A moulded water tank stands on feet in a robot's shelf, and only this clamp keeps it from lifting. Datum: rear face of an upright bulkhead (x = 0, tank at negative x), the tank's middle (y) and its nominal top (z).

- Tank: 290 mm long, 190 mm wide and 360 mm high, its front 5 mm from the bulkhead; upper and lower edges have a 12 mm radius. Its height strays by 1%. Its feet reach 14 mm down into holes of the shelf, and one of them has only 1.5 mm of play in its hole.
- Its filler neck begins at x -135, and the middle of neck and cap is at x -200.
- Bulkhead: M4 studs at y ±25, z 14, standing out 13 mm.
- A rib of the closed lid passes overhead at z 31.
- Pulling the tight rubber cap lifts the tank with about 100 N, an estimate.
- Spilt water is usual.
- 300 a year. The clamp is fitted from above with the tank in place.

The tank's height may stray by 3.6 mm either way, so the clamp has to be set on each robot. It is an angle of 2 mm steel, laser cut, bent once and powder coated against spilt water.

The upright lies on the bulkhead. Its two slots are 4.5 × 12.5 mm, which lets it move 4 mm up or down on the studs. It is pushed down on the tank, and then the nuts are tightened.

The foot reaches 36 mm out from the bulkhead. Of that, 5 mm bridge the gap and 12 mm lie over the tank's rounded edge, so 19 mm rest on flat plastic. The clamp is 70 mm wide, which takes in both studs.

If 100 N acts at the foot's tip, 34 mm from the upright, the bend sees 3,400 / (70 × 2² / 6) = 73 MPa. The same moment reaches the slots, where 61 mm of width are left: 3,400 / (61 × 2² / 6) = 84 MPa. Soft steel stands both. Its top is at z 24, or 28 when raised, 3 mm under the lid's rib.

The clamp holds only the tank's front, and the cap is pulled 200 mm from the bulkhead, so the tank's rear tips up. Its top comes forward until it meets the bulkhead, while the close foot keeps its floor from sliding back. Gap and play are 5 + 0.75 mm, so the rear rises by about 5.75 × 278 / 348 = 4.6 mm and no farther. The feet, 14 mm long, stay in their holes.

The part in FreeCAD (millimetres):

```python
"""Tank clamp. Holds the clean tank down on its feet. It is pushed down on the tank in its slots before its nuts are tightened.

Drawn in the robot's coordinates: the brief's datum lies at x = 338, y = -129, z = 552, with the axes the same way.
"""

import math
import FreeCAD as App
import Part
from FreeCAD import Vector

SHEET = 2
SHELF_Z = 190
SHELF_TOP = SHELF_Z + SHEET
BULKHEAD_X = 340
TANKS = {"clean": (43, 333, -224, -34)}  # from x, to x, from y, to y
TANK_TOP = SHELF_TOP + 360
TANK_Y = {name: (y0 + y1) / 2 for name, (x0, x1, y0, y1) in TANKS.items()}
CLAMP_FLOAT = 4
CLAMP_Z = 566


def slot(width, length):
    """With round ends, along z."""
    r = width / 2
    h = length / 2 - r
    edges = [
        Part.LineSegment(Vector(0, r, -h), Vector(0, r, h)).toShape(),
        Part.Arc(Vector(0, r, h), Vector(0, 0, h + r), Vector(0, -r, h)).toShape(),
        Part.LineSegment(Vector(0, -r, h), Vector(0, -r, -h)).toShape(),
        Part.Arc(Vector(0, -r, -h), Vector(0, 0, -h - r), Vector(0, r, -h)).toShape(),
    ]
    return Part.Face(Part.Wire(edges))


face = BULKHEAD_X - SHEET
start, end = TANK_Y["clean"] - 35, TANK_Y["clean"] + 35
foot = face - 36
top = CLAMP_Z + CLAMP_FLOAT + 6
inside, outside = SHEET, 2 * SHEET  # radii of the bend
bend_x, bend_z = face - outside, TANK_TOP + outside


def at(x, z):
    return Vector(x, start, z)


def on_bend(radius):
    """The middle of the bend's arc."""
    return at(bend_x + radius * math.sqrt(0.5), bend_z - radius * math.sqrt(0.5))


section = Part.Wire([
    Part.LineSegment(at(foot, TANK_TOP), at(bend_x, TANK_TOP)).toShape(),
    Part.Arc(at(bend_x, TANK_TOP), on_bend(outside), at(face, bend_z)).toShape(),
    Part.LineSegment(at(face, bend_z), at(face, top)).toShape(),
    Part.LineSegment(at(face, top), at(face - SHEET, top)).toShape(),
    Part.LineSegment(at(face - SHEET, top), at(face - SHEET, bend_z)).toShape(),
    Part.Arc(at(face - SHEET, bend_z), on_bend(inside), at(bend_x, TANK_TOP + SHEET)).toShape(),
    Part.LineSegment(at(bend_x, TANK_TOP + SHEET), at(foot, TANK_TOP + SHEET)).toShape(),
    Part.LineSegment(at(foot, TANK_TOP + SHEET), at(foot, TANK_TOP)).toShape(),
])
clamp = Part.Face(section).extrude(Vector(0, end - start, 0))

for dy in (-25, 25):
    hole = slot(4.5, 4.5 + 2 * CLAMP_FLOAT).extrude(Vector(SHEET + 2, 0, 0))
    hole.translate(Vector(face - SHEET - 1, TANK_Y["clean"] + dy, CLAMP_Z))
    clamp = clamp.cut(hole)

result = clamp
Part.show(result)
```
